The battery hatch of a model glider swings on a small nylon hinge. The hinge's fixed half is screwed to a wooden deck only 1.5 mm thick, which can't hold threads. Please design what backs it up from below.

Datum: the hinge line, on the fuselage centreline, at the deck's top face. The deck begins 0.4 mm aft of it. Two M2 × 5 screws come down at 5 mm either side of centre, 10 mm aft, through a hinge leaf 0.7 mm thick. They go into steel tee nuts pressed in from below: flange 7 mm across and 0.6 mm thick, barrel 2.8 mm in diameter and 1.8 mm long.

The fuselage skins are 55 mm apart inside. Each carries a 1.5 mm lining, which may be notched from its top edge. The hatch swings through 165° and is worked by hand, sometimes carelessly; flight puts next to nothing on it. Quantity: 150 a year.

A pad under the screws alone would leave the thin deck edge to carry any tug on the open hatch. I run a rail right across, 55 mm from skin to skin. Its ends are glued into notches in the linings, and its top to the deck, so a pull goes into the fuselage sides. The notches are open above, so it's the glue that holds against an upward tug.

Plywood suits the tee nuts, whose prongs would split plain wood along its grain. At 2 mm thick it just houses the 1.8 mm barrel. The stack of leaf, deck, rail and the nut's flange is 4.8 mm, so a 5 mm screw passes right through the nut's thread, with 0.2 mm to spare.

The rail starts flush with the deck's edge, 0.4 mm behind the hinge line, and is 16 mm long fore and aft. That leaves nearly 3 mm of wood behind the 7 mm flanges. The two holes are 2.9 mm, an easy fit on the barrels. It is laser-cut flat, with no further work.

The part in FreeCAD (millimetres):

```python
"""Hinge rail: x across, y aft from the hinge line, z up from the rail's underside, 3.5 mm below the deck's top face."""

import FreeCAD as App
import Part
from FreeCAD import Vector

SIDES = (1, -1)  # left, right
GLUE = 0.1  # how much wider a hole is than its tee nut's barrel
WIDTH = 58
SKIN_T = 1.5
DOUBLER_T = 1.5
HATCH_GAP = 0.4
PAD_T = 2
RAIL_L = 16
HALF = WIDTH / 2
INSIDE = HALF - SKIN_T - DOUBLER_T
HATCH_SCREW_X = 5
HATCH_SCREW_Y = 10
TEE_NUTS = {3: (10, 0.8, 4, 2.8), 2: (7, 0.6, 2.8, 1.8)}  # flange, its thickness, barrel and its length
SMALL_TEE_HOLE = TEE_NUTS[2][2] + GLUE


def hinge_screw_spots(way):
    return [(side * HATCH_SCREW_X, way * HATCH_SCREW_Y) for side in SIDES]


rail = Part.makeBox(2 * (INSIDE + DOUBLER_T), RAIL_L, PAD_T, Vector(-INSIDE - DOUBLER_T, HATCH_GAP, 0))
holes = [Part.makeCylinder(SMALL_TEE_HOLE / 2, PAD_T + 2, Vector(x, y, -1)) for x, y in hinge_screw_spots(1)]

result = rail.cut(holes)
Part.show(result)
```
